Three level bars close the side of a driver's platform below its hand rail. They stand between two square steel posts, 50 mm wide, whose facing sides are 910 mm apart. The bars' centres are 185, 465 and 745 mm above the tread. A driver may put a boot on a bar, so each must take 600 N at mid-length without staying bent, even if its end welds give no stiffness. The platform hangs over people and cows, so low weight is welcome. With 25 platforms a year, that makes 75 bars.

A round tube is kind to hands and shins, and a square saw cut fits it to flat posts. I take 21.3 x 2 mm tube, cut to 910 mm. It leaves 14 mm of post on each side for the weld.

The boot decides the steel. With free ends, 600 N in the middle bends the bar with 137 Nm. On a section modulus of 536 mm³ that is 255 MPa, which would leave a bar of S235 bent. In S355 the same tube springs back. The better grade is cheaper than a larger tube in weight: one bar weighs 0.9 kg. With properly welded ends the stress is only half as high.

The part in build123d (millimetres):

```python
"""Guard bar, drawn upright from one end at z = 0; on the platform it lies level."""

from build123d import *

TUBE_50 = (50, 50, 3)
TAIL_POST_X = 500
DECK_X1 = 1485
BAR = (21.3, 2)
BAY = DECK_X1 - TUBE_50[0] - TAIL_POST_X - TUBE_50[0] / 2


def ring(outside, inside=0):
    with BuildSketch() as section:
        Circle(outside / 2)
        if inside:
            Circle(inside / 2, mode=Mode.SUBTRACT)
    return section.sketch


def pipe(diameter, wall):
    return ring(diameter, diameter - 2 * wall)


section = pipe(*BAR)
length = BAY

with BuildPart() as p:
    extrude(section, length)

result = p.part
```
